- One of four supports that carry a sheet cowl with its fan, 2.7 kg together, behind a motor.
- Datum: the axis of an M5 tie rod, where it leaves the motor's flat rear face. Its nut, 8 across flats, clamps the bracket.
- A 3 mm pin stands 2 out of that face, 8.5 outboard of the rod.
- The cowl's inner face runs parallel to the rod, 17.3 outboard, and is flat over about 27.
- The cowl's M5 screw enters from outside, 57 behind the rear face; it is 6 long, and there is no access from within.
- The cowl slides on from the rear and must not catch.
- A round cover stands 7 inboard of the rod.
- Damp cooling air, with dust.
- 10,000 a year.

Ten thousand a year pays for a small progressive die, so the bracket is a stamped angle of 1.9 mm DC01, 16 mm wide, tumbled and zinc plated.

The foot lies under the tie rod's nut and reaches 6 mm inboard, just short of the cover. A 3.2 mm hole over the pin stops it turning while the nut is tightened.

The leg's outer face stands 17.3 mm out, flat against the cowl. At 57 mm it has a 6.4 mm hole for an M5 clinch nut, since nobody can hold a loose nut inside. Each bracket carries about 7 N of weight; 7 x 57 / (12.8 x 1.9² / 6) is some 52 MPa in the foot beside the pin's hole, the weakest section. Hard shocks remain to be tested.

Beyond 65 mm the last 8 mm lean inward by 20°, which leads the cowl on.

CAD program (CadQuery, mm):

```python
"""Cowl bracket."""

import math
import cadquery as cq

CLEARANCE = {3: 3.4, 4: 4.5, 5: 5.5, 6: 6.6}
CLINCH = {4: (5.4, 7.9), 5: (6.4, 8.7)}  # hole and body of the clinch nuts
TIE_R = 71
TIE_D = 5
BODY_AT = 51
BODY_L = 204
DOWEL_HOLE = 3.2
REAR_AT = BODY_AT + BODY_L
REAR_T = 6
COVER_AT = REAR_AT + REAR_T
COWL = 148
COWL_CLIP = 21
SHEET_T = 1.52
COWL_SCREW_AT = 318
FACET_R = (COWL - COWL_CLIP) / math.sqrt(2)
BRACKET_T, BRACKET_R, BRACKET_W, BRACKET_L, BRACKET_TOE = 1.9, 2, 16, 65, 6
BRACKET_TIP, BRACKET_TIP_ANGLE, BRACKET_PIN = 8, 20, 8.5  # the tip leads the cowl on; a pin keeps the foot from turning


def polar(r, angle):
    return r * math.cos(math.radians(angle)), r * math.sin(math.radians(angle))


def lean(length, degrees):
    """What a drafted wall gains over its length."""
    return length * math.tan(math.radians(degrees))


BRACKET_REACH = FACET_R - SHEET_T - TIE_R
BRACKET_NUT = COWL_SCREW_AT - COVER_AT

t, x = BRACKET_T, BRACKET_REACH
inward, onward = polar(1, 180 + BRACKET_TIP_ANGLE), polar(1, 90 + BRACKET_TIP_ANGLE)
tip = (x + BRACKET_TIP * onward[0], BRACKET_L + BRACKET_TIP * onward[1])
bracket = (
    cq.Workplane("XZ")
    .polyline([(-BRACKET_TOE, 0), (x, 0), (x, BRACKET_L), tip, (tip[0] + t * inward[0], tip[1] + t * inward[1]),
               (x - t, BRACKET_L - lean(t, BRACKET_TIP_ANGLE / 2)), (x - t, t), (-BRACKET_TOE, t)])
    .close()
    .extrude(BRACKET_W / 2, both=True)
    # outside, then inside of the two bends
    .edges(cq.selectors.BoxSelector((x - 0.1, -1, -1), (x + 0.1, 1, BRACKET_L + 1)))
    .fillet(BRACKET_R + t)
    .edges(cq.selectors.BoxSelector((x - t - 0.1, -1, t - 1), (x - t + 0.1, 1, BRACKET_L + 1)))
    .fillet(BRACKET_R)
    # corners of the toe and the tip
    .edges()
    .filter(lambda e: e.geomType() == "LINE" and abs(e.Length() - t) < 0.01)
    .fillet(2)
)
bracket = (
    bracket
    .copyWorkplane(cq.Workplane("XY"))
    .circle(CLEARANCE[TIE_D] / 2)
    .cutBlind(2 * t)
    .copyWorkplane(cq.Workplane("XY", origin=(BRACKET_PIN, 0, 0)))
    .circle(DOWEL_HOLE / 2)
    .cutBlind(2 * t)
    .copyWorkplane(cq.Workplane("YZ", origin=(x, 0, BRACKET_NUT)))
    .circle(CLINCH[5][0] / 2)
    .cutBlind(-2 * t)
)

result = bracket
```
